- A robot's leg folds through a slot in its base cover. A soft safety strip round the slot stops the robot when a hand is squeezed; this part backs the strip across one end of the slot.
- Datum: the slot's edge and the underside of the cover.
- Cover: flat plastic, 3 mm thick, cut back 2.5 mm from the slot's edge.
- Strip: bonded on, 15 mm high, from 2 mm below the datum to 13 mm above; it must be backed over its full height.
- Slot: 238 mm wide. Similar backing runs along both sides, outside that width.
- Load: 200 N pushing away from the slot, anywhere along the strip and up to its top.
- Drinks get spilled here.
- 300 a year.

The strip only switches if what stands behind it doesn't give, and 3 mm plastic would. An angle does both jobs: one leg lies under the cover, the other stands up through the cut-back edge behind the strip.

I take extruded 6063-T6, 20 by 15 by 2 mm, saw it to 236 mm and drill it in a jig. That leaves 1 mm to the side rails at each end. The upright leg's sawn ends stand 10 mm above the cover, where a hand wipes up a spill and a sharp edge could cut it: I file their edges round to 0.5 mm before the strip goes on. It doesn't rust when wet, and the flat upright leg suits the strip's adhesive.

If 200 N at the top spreads over about 40 mm of length, the root of the upright leg sees 2,600 / 26.7 = 97 MPa, which 6063-T6 bears.

Three 4.5 mm holes, 103 mm apart and 12 mm back from the slot, take M4 screws through the cover. The 20 mm leg gives them room for nuts underneath, and spreads the push over the plastic.

The model, in CadQuery:

```python
"""Edge rail end. X = 0 is the slot's edge, and X leads away from the slot. Z = 0 is the underside of the lying leg, 2 mm below the underside of the cover."""

import math
import cadquery as cq

CLEAR = {2: 2.4, 2.5: 2.9, 3: 3.4, 4: 4.5, 5: 5.5, 6: 6.6, 8: 9}
BASE_Y = -70
LEG_SLOT = (119, -253, 215)
EDGE_RAIL, EDGE_SCREW_X, EDGE_PITCH = (20, 15, 2), 12, 110  # the angle that backs the edge: wide, high, wall; its screws
EDGE_RAILS = {"front": BASE_Y - LEG_SLOT[1] - 2, "rear": LEG_SLOT[2] - BASE_Y - 2, "end": 2 * LEG_SLOT[0] - 2}
END_ROUND = 0.5  # edges of the upright leg's sawn ends, which hands can reach


def edge_rail_holes(kind):
    span = EDGE_RAILS[kind] - 30
    gaps = math.ceil(span / EDGE_PITCH)
    return [(EDGE_SCREW_X, span * (k / gaps - 0.5)) for k in range(gaps + 1)]


kind = "end"

(wide, high, wall), length = EDGE_RAIL, EDGE_RAILS[kind]

# the upright leg, rounded before the lying one joins it
upright = (
    cq.Workplane("XY", origin=(0, 0, wall))
    .box(wall, length, high - wall, centered=(False, True, False))
    .faces("|Y")
    .edges("not <Z")
    .fillet(END_ROUND)
)

lying = (
    cq.Workplane("XY")
    .box(wide, length, wall, centered=(False, True, False))
    .faces(">Z")
    .workplane(origin=(0, 0, 0))
    .pushPoints(edge_rail_holes(kind))
    .hole(CLEAR[4])
)

result = upright.union(lying, clean=True)
```
